In a welding robot, cables rise through the middle of an oil-filled gear chamber. This part turns with the turret above and keeps the oil away from them. The datum is the turret's underside, with depths measured downward.

- Turret: cast aluminium, with a 65 mm bore running 29 mm up from the datum.
- Ring gear, turning with the turret: 66 mm bore, upper end at 10.3 mm. Above it there is room 90 mm across.
- Fixed lip seal 65 × 80 × 8 at 95 to 103 mm.
- Plastic cable liner, 56.6 mm outside. It snaps over a length of 125 mm, with its bell mouth at 115 mm and its catches 10 mm above the datum. The catches spread to 58.2 mm.
- Speed up to 260°/s; no load but seal friction.
- 1,500 a year.

The part is a sleeve that must hold tight in the turret, carry a seal and suit a snap-in liner. I turn it from C45 tube, 125 mm long with a 57 mm bore, so the liner's bell mouth and catches meet its two ends.

The top 10 mm is 65.08 mm across and presses into the 65 mm bore. That leaves 19 mm of the bore above it for the catches to spread. Below the turret's face is a collar, 74 mm across and 10 mm high. It sets the press depth, and the ring gear 0.3 mm beneath keeps the tube from working down.

The rest is 65 mm outside, which leaves a 4 mm wall and 0.5 mm all round inside the ring gear. The lowest 30 mm is induction-hardened and ground, because the seal rubs there. C45 hardens well that way, and the rest stays soft. Most corners have 0.5 mm chamfers, and the part is oiled.

Two edges can't have that chamfer. At the top, it would open the bore to 58 mm. The catches spread to 58.2 mm, so they would hold by only 0.1 mm a side, and the liner has 0.2 mm of play each way. That edge stays square, deburred by 0.1 mm at most, which gives the catches 0.5 mm a side.

At the bottom, the seal's lip has to slip over the end, and a chamfer down to 64 mm would leave an edge that can cut it. The outside there has a lead-in at 20° from 65 down to 61 mm, 5.5 mm long, with its edge to the seal's track rounded and polished. It ends at 109.5 mm, clear of the seal, and the bell mouth still has a face to bear on.

The model, in FreeCAD:

```python
"""Cable tube."""

import FreeCAD as App
import Part
from FreeCAD import Vector

PASSAGE = 57
LEAD = 0.5
TUBE_SEAL = (65, 80, 8)
BASE_TOP = 264
J1_TOP = BASE_TOP + 3
HUB_PILOT = 6
TUBE_END = 146
TUBE_COLLAR = 74
LINER_LONG = 125
SEAL_LEAD = (61, 5.5)  # diameter at the end, and length, of the lead-in for the seal's lip; its edge to the seal's track is rounded and polished
DEBURR = 0.1  # at most, on the edge that holds the liner's catches


def broken(profile, lead=LEAD):
    """A lathe profile of (diameter, z), anticlockwise, with its square outer corners chamfered."""
    points, out = [Vector(d / 2, 0, z) for d, z in profile], []
    for k, here in enumerate(points):
        a, b = here - points[k - 1], points[(k + 1) % len(points)] - here
        sharp = lead and here.x and b.cross(a).y > 0 and abs(a.dot(b)) < 1e-6 and min(a.Length, b.Length) > 2 * lead
        out += [here - a * (lead / a.Length), here + b * (lead / b.Length)] if sharp else [here]
    return [(2 * p.x, p.z) for p in out]


def turn(profile, lead=LEAD):
    """Revolves a profile of (diameter, z) about the z axis."""
    points = [Vector(d / 2, 0, z) for d, z in broken(profile, lead)]
    outline = Part.makePolygon(points + points[:1])
    return Part.Face(outline).revolve(Vector(0, 0, 0), Vector(0, 0, 1), 360)


TUBE_LONG, TUBE_COLLAR_HIGH = J1_TOP - HUB_PILOT - TUBE_END, 10
CABLE_TUBE = [(PASSAGE, -TUBE_LONG), (SEAL_LEAD[0], -TUBE_LONG), (TUBE_SEAL[0], SEAL_LEAD[1] - TUBE_LONG), (TUBE_SEAL[0], -TUBE_COLLAR_HIGH), (TUBE_COLLAR, -TUBE_COLLAR_HIGH), (TUBE_COLLAR, 0),
              (TUBE_SEAL[0] + 0.08, 0), (TUBE_SEAL[0] + 0.08, LINER_LONG - TUBE_LONG), (PASSAGE + 2 * DEBURR, LINER_LONG - TUBE_LONG), (PASSAGE, LINER_LONG - TUBE_LONG - DEBURR)]  # the ring gear shuts its collar in

result = turn(CABLE_TUBE)
Part.show(result)
```
